Please design the upright for a gantry loader's leg. Two legs carry a 4 m beam, and we need 240 uprights a year.

Heights count from the floor. The upright stands on a base plate whose top is at 20 mm and carries a cap plate whose underside is at 1,995 mm. Both joints are permanent. Keep within 250 x 250 mm, because clamp bolts stand outside that.

Loads: 540 N sideways at the top whenever the carriage brakes, with no more than 0.5 mm of sway. In a rare caught fall, 15 kN acts downward, 270 mm in front of the upright's centre.

The right leg's rear face carries two units, held by M6 screws. With x from the centre line, positive to the right as seen from the front, a socket bracket has holes at x = -15 and 75, at heights 445 and 485. An air regulator has holes at x = -79 and -31, at height 700. The socket bracket's four screws also earth the leg through their threads. The hall is wet with coolant mist.

Sway decides the section, not strength. A 200 mm square tube with a 6 mm wall has I of about 28 million mm4. As a free cantilever it moves 540 x 1,975³ / (3 x 210,000 x 28 million) = 0.24 mm. A 120 mm tube of the same wall would move more than 1 mm. In the caught fall, bending and compression together make only about 18 MPa.

S235 tube is sawn to 1,975 mm, the distance between the two plates. It welds to both without preparation, and paint protects its outside from the mist. The six threads are masked before painting, because the socket bracket's screws need bare metal to earth the leg.

The six M6 threads are tapped straight through the 6 mm wall, which gives one diameter of thread, enough for a socket bracket and a regulator. They are drilled in every upright, so left and right legs are the same piece. The left leg carries no units, and its open threads would let mist into the unpainted inside of the tube, so an M6 x 10 screw with a sealing washer closes each of the six.

The part in CadQuery (millimetres):

```python
"""Column. z = 0 is its lower end, 20 mm above the floor; +Y is the rear."""

import cadquery as cq


def grid(xs, ys):
    return [(x, y) for x in xs for y in ys]


def both(half, about=0):
    return (about - half, about + half)


BEAM_H = 210
BEAM_Z = 2150
COLUMN_W = 200
COLUMN_R = 12
COLUMN_WALL = 6
BASE_T = 20
CAP_T = 25
SADDLE_T = 25
CAP_Z = BEAM_Z - BEAM_H / 2 - SADDLE_T - CAP_T
COLUMN_L = CAP_Z - BASE_T
SOCKET_OFF, SOCKET_Z = 30, 420  # on the back of the right column
REGULATOR_AT = (-55, 660)
REGULATOR_SCREWS = grid(both(24), [40])
SOCKET_SCREWS = grid((25, 65), both(45))  # distance from the heel of the bracket, across
COLUMN_HOLES = ([(SOCKET_OFF + y, SOCKET_Z - BASE_T + x) for x, y in SOCKET_SCREWS]
                + [(REGULATOR_AT[0] + x, REGULATOR_AT[1] - BASE_T + y) for x, y in REGULATOR_SCREWS])
COLUMN_TAP = 6


def rounded_bar(width, radius):
    return cq.Workplane("XY").rect(width, width).extrude(COLUMN_L).edges("|Z").fillet(radius)


tube = rounded_bar(COLUMN_W, COLUMN_R).cut(
    rounded_bar(COLUMN_W - 2 * COLUMN_WALL, COLUMN_R - COLUMN_WALL)
)

# tapped holes through the rear wall
holes = (
    cq.Workplane("XZ", origin=(0, COLUMN_W / 2, 0))
    .pushPoints(COLUMN_HOLES)
    .circle(COLUMN_TAP / 2)
    .extrude(2 * COLUMN_WALL)
)

result = tube.cut(holes)
```
